Each motor of a small quadcopter hangs from a piece that also forms the landing feet and carries the propeller guard. Datum: rotor axis, floor at z = 0, mm.

- Above: a 3 mm plate, underside at z = 37.
- M2 x 9 screws come down through plate and part into the motor, along x and y on 9 to 12 circles. They may enter the motor 2.5 at most. Two of them must hold the part before a motor is fitted. Shaft bore 5.2.
- Guard: three sockets at -24°, 45° and 114°, from z = 9.4 to 13.4. Each is 4.3 wide and 2.9 deep at the bottom, leaning outward 10° toward the floor, with its centre at radius 46.9 there. Its outer side opens upward as a funnel, to radius 49.6 at the top. The guard must fasten there and come off again.
- Propeller: 76 diameter, blades from 11.4 below the motor's seat; keep 1 clear.
- Loads: 4.5 N thrust; 10 N landing, to be sprung.
- 1,200 a year.

Springing, snapping and gripping screws all suit one soft, tough material, so hub and legs are a single TPU moulding. At 1,200 a year a two-plate mould pays.

The hub is 4 mm thick, which lets an M2 x 9 enter the motor by 2 mm. Its slots are 1.7 mm wide, so the screws form their own thread and two of them hold the bare hub.

Three legs, 2.8 mm thick, arch out over the propeller and turn down at a knee that clears the blades by 1.7 mm. The curve gives the spring.

At each socket a 6.2 mm shoulder sits on top. The neck is 4.4 to 4.5 mm wide, a tight plug in 4.3 mm. Below it, barbs 5.1 mm across catch 0.4 mm on each side. They are on the side faces, so they hold however the leg bends. The toe narrows to 3.3 mm to find its way in.

Rim and legs have 1° of draft, and the soft barbs strip out of the core.

The model, in CadQuery:

```python
"""Motor hub."""

from math import cos, radians, sin, tan
import cadquery as cq

DECK = 40  # top of the top plate over the floor
PLATE_T = 3
UNDER = DECK - PLATE_T
MOTOR_PCD = (9, 12)  # M2 motor bases, 9 to 12 mm bolt circle (14xx to 16xx motors)
MOTOR_BORE = 5.2  # clears the shaft's end and its clip
SLOT_R = sum(MOTOR_PCD) / 4
SLOT_TRAVEL = (MOTOR_PCD[1] - MOTOR_PCD[0]) / 2
RING_Z, RING_H = 9.4, 4
RING_TOP = RING_Z + RING_H
SOCKET_OUT = 49.6
MOUTH_R = 49.6  # the guard's socket opens upward as a funnel that reaches past the splayed toe, so that all toes start together
HUB_D, HUB_T, HUB_EDGE = 17.8, 4, 0.5
DRAFT = 1  # on the hub's rim and the legs' sides, half of it in bore and slots
HUB_SLOT = 1.7  # the M2 screws form their own thread in it: they hold the bare hub, and don't shake loose
LEG_SPREAD = 69  # between neighbouring legs; the middle one points diagonally outward
LEG_ANGLES = [45 - LEG_SPREAD, 45, 45 + LEG_SPREAD]
LEG_T, LEG_ROOT_W, LEG_KNEE_W, LEG_EDGE = 2.8, 4.3, 3.2, 0.6
LEG_START, LEG_Z = 8, UNDER - HUB_T + LEG_T / 2
ARCH_R, ARCH_TURN, KNEE_R, FOOT_SPLAY = 66, 19, 26, 10
ANKLE_R = LEG_START + (ARCH_R - KNEE_R) * sin(radians(ARCH_TURN)) + KNEE_R * cos(radians(FOOT_SPLAY))  # where the knee runs into the straight foot
ANKLE_Z = LEG_Z - ARCH_R + (ARCH_R - KNEE_R) * cos(radians(ARCH_TURN)) + KNEE_R * sin(radians(FOOT_SPLAY))
FOOT_T = LEG_T / cos(radians(FOOT_SPLAY))
SHOULDER_W, SHOULDER_H, FLARE_H = 6.2, 1, 6.5
NECK_W, NECK_TAPER = 4.4, 0.1  # inside the socket
BARB_W, BARB_LAND, BARB_H = 5.1, 0.5, 2  # a square barb on each side face catches 0.4 under the socket, however the leg bends
FOOT_W, TOE_W = 4.2, 3.3
TOE_BEVEL, TOE_H = 0.6, 2  # leads the toe into its funnel


def both_sides(half):
    """The corners of a right half, and back along their mirror image."""
    return half + [(-x, z) for x, z in half[::-1]]


def foot_r(z):
    """How far the middle of a splayed foot lies from its rotor axis at this height."""
    return ANKLE_R + (ANKLE_Z - z) * tan(radians(FOOT_SPLAY))


def arch(out, turn):
    """A point of the arch, this far outside its middle line and turned this far from the top."""
    r, a = ARCH_R + out, radians(turn)
    return LEG_START + r * sin(a), LEG_Z - ARCH_R + r * cos(a)


def knee(out, turn):
    """A point of the knee, this far outside its middle line and turned this far from the top."""
    r, a, splay = KNEE_R + out, radians(turn), radians(FOOT_SPLAY)
    return ANKLE_R - KNEE_R * cos(splay) + r * sin(a), ANKLE_Z - KNEE_R * sin(splay) + r * cos(a)


def leg_side():
    """A leg along x, seen from the side: arch, knee and straight foot with a bevelled toe."""
    tip, toe = foot_r(0) + FOOT_T / 2 - TOE_BEVEL, foot_r(TOE_H) + FOOT_T / 2
    half, ankle_turn = LEG_T / 2, 90 - FOOT_SPLAY
    knee_mid = (ARCH_TURN + ankle_turn) / 2
    return (
        cq.Workplane("XZ")
        .moveTo(*arch(half, 0))
        .threePointArc(arch(half, ARCH_TURN / 2), arch(half, ARCH_TURN))
        .threePointArc(knee(half, knee_mid), knee(half, ankle_turn))
        .lineTo(toe, TOE_H)
        .lineTo(tip, 0)
        .lineTo(foot_r(0) - FOOT_T / 2, 0)
        .lineTo(*knee(-half, ankle_turn))
        .threePointArc(knee(-half, knee_mid), knee(-half, ARCH_TURN))
        .threePointArc(arch(-half, ARCH_TURN / 2), arch(-half, 0))
        .close()
        .extrude(SHOULDER_W, both=True)
    )


def leg():
    """One leg along x, standing on the floor: arch, flared shoulder, neck and barbed foot."""
    side = leg_side()
    knee_w = LEG_KNEE_W - 2 * (UNDER - RING_TOP) * tan(radians(DRAFT))  # before the draft widens it
    bow = (
        cq.Workplane("XY", origin=(0, 0, UNDER))
        .polyline([(LEG_START / 2, -LEG_ROOT_W / 2), (SOCKET_OUT, -knee_w / 2), (SOCKET_OUT, knee_w / 2), (LEG_START / 2, LEG_ROOT_W / 2)])
        .close()
        .extrude(RING_Z - UNDER, taper=-DRAFT)
        .intersect(side)
    )
    back = bow.faces("%CYLINDER").filter(lambda f: f.normalAt().z > 0)
    bow = back.edges("not %LINE").chamfer(LEG_EDGE)
    widths = [(TOE_W, 0), (FOOT_W, RING_Z - BARB_H), (BARB_W, RING_Z - BARB_LAND), (BARB_W, RING_Z), (NECK_W, RING_Z), (NECK_W + NECK_TAPER, RING_TOP),
              (SHOULDER_W, RING_TOP), (SHOULDER_W, RING_TOP + SHOULDER_H), (LEG_KNEE_W - 3 * LEG_EDGE, RING_TOP + FLARE_H)]
    foot = (
        cq.Workplane("YZ")
        .polyline(both_sides([(width / 2, z) for width, z in widths]))
        .close()
        .extrude(MOUTH_R + LEG_T)
        .intersect(side)
    )
    below = cq.Workplane("XY").box(4 * MOUTH_R, 4 * MOUTH_R, 2 * RING_TOP)
    return bow.cut(below).union(foot)


one_leg = leg()
rim_r = HUB_D / 2 - HUB_T * tan(radians(DRAFT))  # at the top, before the chamfer
hub = (
    cq.Workplane("XZ")
    .polyline([
        (MOTOR_BORE / 2 + HUB_T * tan(radians(DRAFT / 2)), UNDER - HUB_T),
        (HUB_D / 2, UNDER - HUB_T),
        (rim_r + HUB_EDGE * sin(radians(DRAFT)), UNDER - HUB_EDGE * cos(radians(DRAFT))),
        (rim_r - HUB_EDGE, UNDER),
        (MOTOR_BORE / 2, UNDER),
    ])
    .close()
    .revolve(360, (0, 0, 0), (0, 1, 0))
)
for angle in LEG_ANGLES:
    hub = hub.union(one_leg.rotate((0, 0, 0), (0, 0, 1), angle))

# the four screw slots of a motor's base
screw_slots = (
    cq.Workplane("XY", origin=(0, 0, UNDER))
    .polarArray(SLOT_R, 0, 360, 4)
    .slot2D(SLOT_TRAVEL + HUB_SLOT, HUB_SLOT)
    .extrude(-HUB_T, taper=-DRAFT / 2)
)

result = hub.cut(screw_slots)
```
